Inside the folded channel that carries a rubber track's wheels, an M16 screw runs lengthwise and pushes the front wheel forward to tension the track. This piece closes the channel across the screw and takes its thrust. Measured from the screw's axis, the channel's inner walls lie 50.3 mm to either side and the underside of its roof 29 mm above, joined by bends of 5 mm inside radius; below it is open. A nut 24 mm across flats bears on the front face and is welded to it, and its lock nut bears on the rear. When the machine drives backward at peak torque, both runs of the track pull on the wheel and the thrust reaches 4.2 kN. Yearly need: 200, for mud and water.

The thrust has to reach the channel's walls by the shortest way, so a flat plate fills the width, 100.6 mm, and meets the roof as well. Its two upper corners are cut off by 6 mm to clear the bends of 5 mm radius.

Taken as a bar held at both walls, 4.2 kN gives 4,200 × 100.6 / 8 = 53 N m. The plate is 64 mm high and 6 mm thick, and the screw's hole leaves 46.5 mm of that height in the middle. There the section modulus is 279 mm³ and the stress 189 MPa, within S235's 235. The roof's weld carries part of this too.

The 17.5 mm hole gives the M16 screw 1.5 mm of play, so the nut and not the hole's edge guides it. The plate reaches 35 mm below the screw, which keeps the hole near the middle. It is laser-cut in one pass and needs no bending.

The part in CadQuery (millimetres):

```python
"""Bulkhead."""

import cadquery as cq

PLATE = 6  # frame, levers and links
CARCASS, LUG_H = 17, 20
WHEEL_R = 108  # sprocket root and idler, on which the track's inside lies
AXLE_Z = WHEEL_R + CARCASS + LUG_H
ROLLER_W = 90
SPACER_L = 5
BEAM_T = 4
BEAM_TOP = 178
BEAM_PLAY = 0.6
BEAM_INSIDE = ROLLER_W + 2 * SPACER_L + BEAM_PLAY


half, top = BEAM_INSIDE / 2, BEAM_TOP - BEAM_T - AXLE_Z
bulkhead = (
    cq.Workplane("XZ")
    .polyline([(-half, -35), (half, -35), (half, top - 6), (half - 6, top), (6 - half, top), (-half, top - 6)])
    .close()
    .moveTo(0, 0)
    .circle(17.5 / 2)
    .extrude(-PLATE)
)

result = bulkhead
```
